On the hand of a robot arm, a small panel holds the socket that feeds the tool. It lies on a flat of a plastic ring, about 63 mm wide at the top, 59 mm at the bottom and 50 mm high. From the middle of the flat, x down and y across, the ring has holes for M2.5 screws at (-20.5, ±26) and (20.5, ±24), and a 14 mm clearance hole at (-5, 2) for the socket. The socket has an M8 thread 11 mm long, a 12 mm collar that bears from behind, and a nut 2 mm thick in front; the plug's ring starts 5 mm in front of the collar. Workers grip the ring, and the plug may be tugged with about 50 N. Yearly need: 800.

A tug on the plug should not pull on one spot of the plastic ring, so the socket is clamped to a sheet panel with four screws near its corners. Laser-cut 5052 needs no tool, and every feature is a through cut.

The socket's thread limits the thickness. A 2 mm panel and the 2 mm nut use 4 mm, which leaves 1 mm before the plug's ring; with more than 3 mm of panel the plug would not screw home.

The outline tapers with the flat, from 60 to 55 mm over a height of 49 mm, and so stays inside it. The socket hole is 8.2 mm, smaller than the 12 mm collar, which bears on the back. Screw holes are 2.9 mm. Because hands go round this ring, the corners are rounded to 3 mm and the panel is tumbled before it is painted.

The model, in CadQuery:

```python
"""Socket panel."""

import cadquery as cq

METRIC = {2.5: (0.45, 2.9, 4.5, 2), 3: (0.5, 3.4, 5.5, 2.5), 4: (0.7, 4.5, 7, 3), 5: (0.8, 5.5, 8.5, 4), 6: (1, 6.6, 10, 5), 8: (1.25, 9, 13, 6), 10: (1.5, 11, 16, 8)}
PANEL_WIDTHS = (60, 55)
PANEL_HEIGHT = 49
PANEL_THICK = 2
PANEL_SCREWS = ((-20.5, 26), (20.5, 24))  # down the panel, across it
SOCKET_SPOT = (-5, 2)


def both_sides(spots):
    return [(x, side * y) for x, y in spots for side in ((1, -1) if y else (1,))]


def turned_over(spots):
    return [(x, -y) for x, y in spots]


half = [(-PANEL_HEIGHT / 2, PANEL_WIDTHS[0] / 2), (PANEL_HEIGHT / 2, PANEL_WIDTHS[1] / 2)]

panel = (
    cq.Workplane("XY")
    .polyline(turned_over(half) + half[::-1])
    .close()
    .extrude(PANEL_THICK)
    .edges("|Z")
    .fillet(3)
    .faces(">Z")
    .workplane(origin=(0, 0, PANEL_THICK))
    .pushPoints(both_sides(PANEL_SCREWS))
    .hole(METRIC[2.5][1])
    .pushPoints([SOCKET_SPOT])
    .hole(8.2)
)

result = panel
```
